At the waist of a waitress-shaped robot the frame comes apart, and this plate is the lower side of that joint. Datum: mast axis, x sideways, y rearward, z up from the plate's top face.

A 40 x 40 mm steel mast is welded underneath. On top sits the upper body's flange, 84 mm square, with four M6 screws on a 62 mm square. The trays hang in front, so the joint carries 50 N m about x.

A plastic waist band also lies on the top face, held by four M4 screws at (±30, ±57). Its inside leaves an oval of 170 x 140 mm for the plate. Cable looms must pass up on both sides of the flange, each through a rubber grommet that wants a 20 mm hole. Yearly need: 150.

With 50 N m over a 62 mm screw spacing, two M6 screws pull about 400 N each. The screws come from above, and nuts under the plate would be hard to reach inside the band. So the plate is tapped, and 6 mm of S235 gives M6 six threads. It is laser-cut and painted after welding.

The screws stand 11 mm outside the mast's wall. Bending there is 800 N x 11 mm / 504 mm3 = 17 MPa over the flange's width.

The outline is 152 x 132 with corners of 60 mm radius, which follows the oval and still puts metal under the band's screws. The loom holes are at x ±57. They begin 5 mm outside the flange and leave 9 mm of plate at the edge. A 20 mm hole opens into the mast.

The part in CadQuery (millimetres):

```python
"""Waist plate. Its underside lies on z = 0 here, so the brief's datum, the top face, is at z = 6."""

import cadquery as cq

FLANGE_T = 6
BAND_SCREWS = (60, 114)
GROMMET_HOLE = 20
WAIST_SIZE = (152, 132)
WAIST_R = 60
WAIST_SCREWS = 62
LOOM_X = 57


def grid(span_x, span_y, at=(0, 0)):
    return [(at[0] + i * span_x / 2, at[1] + k * span_y / 2) for i in (-1, 1) for k in (-1, 1)]


def pair(x, y=0):
    return [(x, y), (-x, y)]


def flat_plate(size, t, radius, *patterns):
    """A plate with round corners, on z = 0; each pattern is a hole's diameter and its places."""
    plate = cq.Workplane("XY").box(*size, t, centered=(True, True, False)).edges("|Z").fillet(radius)
    for d, places in patterns:
        holes = cq.Workplane("XY").pushPoints(places).circle(d / 2).extrude(t)
        plate = plate.cut(holes)
    return plate


result = flat_plate(WAIST_SIZE, FLANGE_T, WAIST_R, (6, grid(WAIST_SCREWS, WAIST_SCREWS)), (4, grid(*BAND_SCREWS)), (20, [(0, 0)]), (GROMMET_HOLE, pair(LOOM_X)))
```
